Middle section of a tiny servo's case; it carries motor, sensor and gear pins. X from mid-length, Z from the servo's base, all axes at Y 0.

- Frame opening: 17.6 x 7.3.
- Bottom case, with a 16.2 x 5.9 cavity and posts 2.06 across round the screws and 1.6 in the other two corners, meets it at Z 5.1; circuit board's top at Z 2.3, to be held down.
- Top case meets it at Z 12.4, with a 15.8 x 5.5 cavity to locate in, widened by a 5.9 round at X 4.9 and, for the wheels, 5.85 rounds at X 1.09 and -2.52. Posts stand in its corners: 2.46 across round the screws, 1.6 at (7.6, -2.45) and (-7.6, 2.45).
- Motor 4 x 8: X -5.98, face Z 11.6, 1.89 pinion above.
- Potentiometer 4.6, with a flat 2.0 from its axis on the -X side: X 4.9, face Z 11.6, with a 2.0 bush standing 0.5 above it. Its 1.2 shaft needs a side bearing; the output gear rests at Z 15.7.
- Pins 0.58: X -2.52 from Z 9.9, X 1.09 from Z 11.0. Gears sit at Z 12.5 and 13.25; wheels are 5.61 across.
- Gear's stop lug: 40° about +X at neutral, radius 1.35 to 2.0, down to Z 14.5; stop it at ±70° with 7 N.
- Screws 0.8 pass at (7.6, 2.45) and (-7.6, -2.45).
- Bearing load 6 N. 100,000 a year.

Gear centres depend on this piece, so it is moulded in PA6-GF30, which is stiff and swells less than plain nylon.

- A 0.8 deck at Z 11.6 separates gears from motor and sensor. A 0.7 spigot on it fits the top case with 0.01 a side, to line up the bearings.
- The motor is pressed 4 mm deep between six crush ribs, 0.06 tight, which centre it without glue.
- Pin seats are 0.575 across and 2.25 and 2.6 deep. The grip is only 0.005, because filled nylon stretches little.
- A 2.4 column with a 1.23 bore guides the sensor's shaft. It is cut to a 0.3 wall where the 5.61 wheels pass.
- The lug runs in a 180° track: 180 - 40 = 140°, or ±70°.
- Four legs reach into the bottom case. They locate it, and their points crush 0.04 to clamp the board.

The part in CadQuery (millimetres):

```python
"""Middle case."""

import math
import cadquery as cq

LENGTH, WIDTH = 17.4, 7.1
LOWER_SEAM = 5.1
UPPER_SEAM = 12.4
DRAFT = 0.5
BEVEL = 0.6
MOTOR_PINION = (0.15, 10, 0.3)
WHEEL = (0.15, 36, -0.3)
PINION = (0.15, 12, 0.3)
LAST_PINION = (0.2, 11, 0.35)
OUTPUT_GEAR = (0.2, 27, -0.35)
CENTRE_ALLOWANCE = 0.01


def centres(a, b):
    return a[0] * (a[1] + b[1]) / 2 + CENTRE_ALLOWANCE


OUTPUT_X = 4.9
PIN_A_X = OUTPUT_X - centres(LAST_PINION, OUTPUT_GEAR)
PIN_B_X = PIN_A_X - centres(PINION, WHEEL)
MOTOR_X = PIN_B_X - centres(MOTOR_PINION, WHEEL)
LEVEL = 0.75  # from one mesh to the next
END_PLAY = 0.15  # of the compound gears and their pins
THRUST_H = 0.1
GEAR_FLOOR = UPPER_SEAM + THRUST_H
PIN_D = 0.58
PIN_L = 7
PIN_A_Z, PIN_B_Z = 11.0, 9.9
OUTPUT_Z = 15.7
COLUMN_PLAY = 0.03
MOTOR_D = 4
POT_D = 4.6
POT_KEY = 2.0
POT_BUSH_D = 2.0
POT_BUSH_H = 0.5
POT_SHAFT = 1.2
WALL, BOTTOM_WALL, FIT, SPIGOT_FIT, ROOT_ROUND = 0.8, 0.6, 0.05, 0.01, 0.2
LEAD_IN, SMALL_LEAD_IN = 0.3, 0.15
SCREW_X, SCREW_Y = 7.6, 2.45
SCREW_CLEAR = 0.86
CEILING, POT_MOUTH, MOTOR_MOUTH, SPIGOT_H = UPPER_SEAM - WALL, 9.6, 7.6, 0.7
MOTOR_ROOM_D, MOTOR_RIBS, MOTOR_RIB_D, MOTOR_GRIP = 4.2, 6, 0.6, 0.06  # crush ribs centre the can and grip it
WHEEL_ROOM_D = 5.85
OUTPUT_ROOM_D = 5.9
WHEEL_GAP = 3.6
PINION_HOLE_D = 2.2
PIN_GRIP, PIN_BOSS_D, THRUST_BOSS_D = 0.005, 1.8, 1.4  # the filled nylon bears 1 % of stretch
STOP_RING_D, LUG_TRACK_D, STOP_RELIEF_D, COLUMN_D = 5.8, 4.2, 5.78, 2.4
LEG_FROM, LEG_TO, LEG_Y, LEG_POINT, LEG_CRUSH = 5.6, 6.5, 2.1, 0.3, 0.04  # the legs' points crush on the board and clamp it to its ledges
BOARD_T = 0.8
BOARD_Z = 1.5
CORNERS = [(i, j) for i in (-1, 1) for j in (-1, 1)]
SCREWS = [(i * SCREW_X, i * SCREW_Y) for i in (-1, 1)]  # their heads stand on the base, at opposite corners


def drafted_box(length, width, z0, z1, x=0.0, y=0.0, draft=DRAFT):
    """A block with its size at z0 that narrows towards z1."""
    return cq.Workplane("XY", origin=(x, y, z0)).rect(length, width).extrude(z1 - z0, taper=draft)


def drafted_round(d, z0, z1, x=0.0, y=0.0, draft=DRAFT):
    """A round with its size at z0 that narrows towards z1."""
    height = abs(z1 - z0)
    return cq.Solid.makeCone(
        d / 2,
        d / 2 - height * math.tan(math.radians(draft)),
        height,
        cq.Vector(x, y, z0),
        cq.Vector(0, 0, 1 if z1 > z0 else -1),
    )


def cylinder(r, height, x, z, y=0.0):
    """An upright cylinder that stands at z."""
    return cq.Workplane("XY", origin=(x, y, z)).circle(r).extrude(height)


def cone(r0, r1, height, x, z):
    """An upright cone that stands at z."""
    return cq.Solid.makeCone(r0, r1, height, cq.Vector(x, 0, z), cq.Vector(0, 0, 1))


def corner_bevels(z0, z1):
    """The diamond that bevels the four upright edges of the case."""
    return cq.Workplane("XY", origin=(0, 0, z0)).polygon(4, LENGTH + WIDTH - 2 * BEVEL).extrude(z1 - z0, taper=DRAFT)


def case_room(wall, z0, z1, rounds, far_round, less=0.0):
    """The room inside the case walls, between the corner posts, eased at each (x, diameter) round a motor or gear."""
    room = drafted_box(LENGTH - 2 * (wall + less), WIDTH - 2 * (wall + less), z0, z1)
    room = room.faces(">Z").edges().fillet(far_round)
    for i, j in CORNERS:
        at = (i * SCREW_X, j * SCREW_Y)
        post = wall + SCREW_CLEAR / 2 if at in SCREWS else WALL
        room = room.cut(drafted_round(2 * (post + less), z0, z1, *at, -DRAFT))
    for x, d in rounds:
        room = room.union(drafted_round(d - 2 * less, z0, z1, x))
    return room


def flatted(d, flat):
    """A round with a flat at that distance on its -X side."""
    return cq.Sketch().circle(d / 2).push([(-flat - d / 2, 0)]).rect(d, d, mode="s")


deck, board_top = UPPER_SEAM + SPIGOT_H, BOARD_Z + BOARD_T
motor_face, pot_face = MOTOR_X + MOTOR_D / 2 + WALL, OUTPUT_X - POT_KEY - WALL  # inner faces of the two sockets' blocks

# a snug fit, which sets the top case's bearings over the deck's
spigot = (
    case_room(WALL, UPPER_SEAM, deck, [(OUTPUT_X, OUTPUT_ROOM_D)], LEAD_IN, SPIGOT_FIT)
    # the first wheel lies sunk in it
    .cut(cylinder(WHEEL_ROOM_D / 2, SPIGOT_H, PIN_B_X, UPPER_SEAM))
    .cut(cq.Workplane("XY", origin=(PIN_B_X, 0, UPPER_SEAM)).rect(WHEEL_GAP, WIDTH).extrude(SPIGOT_H))
)

# the lug runs in a half-round track, whose outer wall braces both of its ends
track = drafted_box(
    LUG_TRACK_D, WIDTH, deck, OUTPUT_Z, OUTPUT_X + LUG_TRACK_D / 2, draft=-DRAFT
).intersect(drafted_round(LUG_TRACK_D, deck, OUTPUT_Z, OUTPUT_X, draft=-DRAFT))
stop = (
    cq.Workplane(obj=drafted_round(STOP_RING_D, deck, OUTPUT_Z - END_PLAY, OUTPUT_X))
    .cut(track)
    .union(drafted_round(COLUMN_D, deck, OUTPUT_Z, OUTPUT_X))  # lower bearing of the output; its top takes a push on the horn
    .cut(cylinder(STOP_RELIEF_D / 2, OUTPUT_Z - deck, PIN_A_X, deck))
)

# under the deck, round the blocks for motor and potentiometer and the pins' bosses
room = case_room(WALL, LOWER_SEAM, CEILING, [(MOTOR_X, MOTOR_ROOM_D)], ROOT_ROUND)
for face, mouth, end in ((motor_face, MOTOR_MOUTH, -1), (pot_face, POT_MOUTH, 1)):
    room = room.cut(drafted_box(LENGTH, 2 * WIDTH, mouth, UPPER_SEAM, face + end * LENGTH / 2, draft=-DRAFT))
for x, foot, end in ((PIN_B_X, PIN_B_Z, -1), (PIN_A_X, PIN_A_Z, 1)):
    room = room.cut(
        cq.Workplane("XY", origin=(x + end * PIN_BOSS_D / 2, 0, CEILING))
        .slot2D(2 * PIN_BOSS_D, PIN_BOSS_D)
        .extrude(foot - WALL - CEILING)
    )

case = (
    drafted_box(LENGTH, WIDTH, LOWER_SEAM, UPPER_SEAM)
    .intersect(corner_bevels(LOWER_SEAM, UPPER_SEAM))
    .cut(room)
)

# four ribs that run on as pilots into the bottom case and clamp the board
for i, j in CORNERS:
    rib = drafted_box(
        SCREW_X - LEG_FROM + 2 * FIT,
        WIDTH / 2 - WALL / 2 - LEG_Y + 2 * FIT,
        POT_MOUTH if i > 0 else MOTOR_MOUTH,
        LOWER_SEAM,
        i * (LEG_FROM + SCREW_X) / 2,
        j * (LEG_Y + WIDTH / 2 - WALL / 2) / 2,
    )
    leg = drafted_box(
        LEG_TO - LEG_FROM,
        WIDTH / 2 - BOTTOM_WALL - FIT - LEG_Y,
        LOWER_SEAM,
        board_top - LEG_CRUSH,
        i * (LEG_FROM + LEG_TO) / 2,
        j * (LEG_Y + WIDTH / 2 - BOTTOM_WALL - FIT) / 2,
    )
    case = case.union(rib).union(leg)
case = case.edges("<Z").chamfer(LEG_POINT)
case = case.cut(drafted_round(POT_D + 2 * FIT, POT_MOUTH, 0, OUTPUT_X, draft=-DRAFT / 2))  # the potentiometer's way in

# the motor is pressed up to the deck between crush ribs
motor_socket = (
    cq.Sketch()
    .circle(MOTOR_D / 2 + FIT)
    .parray((MOTOR_D - MOTOR_GRIP + MOTOR_RIB_D) / 2, 0, 360, MOTOR_RIBS)
    .circle(MOTOR_RIB_D / 2, mode="s")
)
case = case.cut(
    cq.Workplane("XY", origin=(MOTOR_X, 0, MOTOR_MOUTH)).placeSketch(motor_socket).extrude(CEILING - MOTOR_MOUTH)
).cut(cone(MOTOR_D / 2 + SMALL_LEAD_IN, MOTOR_D / 2 - MOTOR_GRIP, 2 * LEAD_IN, MOTOR_X, MOTOR_MOUTH))

# the potentiometer's keyed socket is wide, so that its shaft centres it while the glue sets
case = case.cut(
    cq.Workplane("XY", origin=(OUTPUT_X, 0, POT_MOUTH))
    .placeSketch(flatted(POT_D + 2 * FIT, POT_KEY + FIT))
    .extrude(CEILING - POT_MOUTH)
).cut(cone(POT_D / 2 + FIT + SMALL_LEAD_IN, POT_KEY, 2 * LEAD_IN, OUTPUT_X, POT_MOUTH))

# the deck: spigot, seats of gears 1 and 2, and the end stop
case = (
    case.union(spigot)
    .union(drafted_round(THRUST_BOSS_D, UPPER_SEAM, GEAR_FLOOR, PIN_B_X))
    .union(drafted_round(THRUST_BOSS_D, deck, GEAR_FLOOR + LEVEL, PIN_A_X))
    .union(stop)
)
bush, column = POT_BUSH_D / 2 + FIT, (POT_SHAFT + COLUMN_PLAY) / 2
case = (
    case.cut(cylinder(bush, POT_BUSH_H + END_PLAY, OUTPUT_X, CEILING))
    .cut(cylinder(column, OUTPUT_Z - CEILING, OUTPUT_X, CEILING))
    .cut(cone(bush + SMALL_LEAD_IN, bush, SMALL_LEAD_IN, OUTPUT_X, CEILING))
    .cut(cone(column + LEAD_IN, column, LEAD_IN, OUTPUT_X, CEILING + POT_BUSH_H + END_PLAY))
    .cut(cylinder(PINION_HOLE_D / 2, deck - CEILING, MOTOR_X, CEILING))
)
seat = (PIN_D - PIN_GRIP) / 2
for x, foot, top in ((PIN_A_X, PIN_A_Z, GEAR_FLOOR + LEVEL), (PIN_B_X, PIN_B_Z, GEAR_FLOOR)):
    case = case.cut(cylinder(seat, PIN_L, x, foot))  # the pins are pressed to the floors of their seats
    case = case.cut(cone(seat, seat + SMALL_LEAD_IN, LEAD_IN, x, top - LEAD_IN))
for x, y in SCREWS:
    case = case.cut(cylinder(SCREW_CLEAR / 2, UPPER_SEAM - LOWER_SEAM, x, LOWER_SEAM, y))

result = case
```
